A small gate stops cakes on a belt. An air cylinder lifts it, and two guide rods keep it straight. Your part ties the cylinder and the rods together on top of the gate's folded sheet.

Datum: the cylinder's axis, with y across the belt. A floating joint on the cylinder ends in an M10 stud 14 mm long, and its 34 mm round face must sit fully on your part. The rods are 16 mm in diameter, at x = 6, y = ±127, with M8 threads in their lower ends. Screws come up from under the sheet.

The cylinder pushes or pulls with up to 121 N, and one rod may stick. It moves 100 mm at up to 0.3 m/s above open food. 20 a year.

The stud sets the thickness. It is 14 mm long and must not press on the sheet below, so the bar is 15 mm thick, with an M10 thread right through.

If one rod sticks, 121 N acts on 127 mm: 15.4 N·m. At the threaded hole 30 mm of width remains, so the stress is 15,400 / (30 × 15² / 6) = 14 MPa. Aluminium 6061 is ample, and it keeps the moving weight down.

The bar is 40 mm wide, with the cylinder 3 mm to one side of its middle and the rods 3 mm to the other. The joint's 34 mm face then just reaches the edge. At 300 mm long it covers both rods. It is milled, with 9 mm holes for the M8 screws.

The model, in OpenSCAD:

```openscad
// Gate bar. Its origin is the middle of its underside; the cylinder's axis is at x = -3.

$fn = 96;

SIDES = [-1, 1];  // front and rear, or left and right
CLEAR_8 = 9;  // clearance hole

LENGTH = 2200;
TUBE = 50;
IN_X = LENGTH / 2 - TUBE;
END_T = 15;
GATE_BAR = [40, 300, 15];
GATE_ROD_Y = 127;
GATE_BUSH_H = 19;
CYLINDER_X = 1010;
BEAM_X = IN_X - END_T;

GATE_ROD_X = BEAM_X - GATE_BUSH_H;
GATE_BAR_X = (GATE_ROD_X + CYLINDER_X) / 2;

eps = 0.01;

// Through holes along z.
module drill(points, d) {
    for (p = points)
        translate([p[0], p[1], -eps])
            cylinder(d = d, h = GATE_BAR[2] + 2 * eps);
}

module oblong(w, h, radius = 2) {
    offset(r = radius)
        square([w - 2 * radius, h - 2 * radius], center = true);
}

difference() {
    linear_extrude(GATE_BAR[2])
        oblong(GATE_BAR[0], GATE_BAR[1], 3);
    drill([for (j = SIDES) [GATE_ROD_X - GATE_BAR_X, j * GATE_ROD_Y]], CLEAR_8);
    drill([[CYLINDER_X - GATE_BAR_X, 0]], 10);
}
```
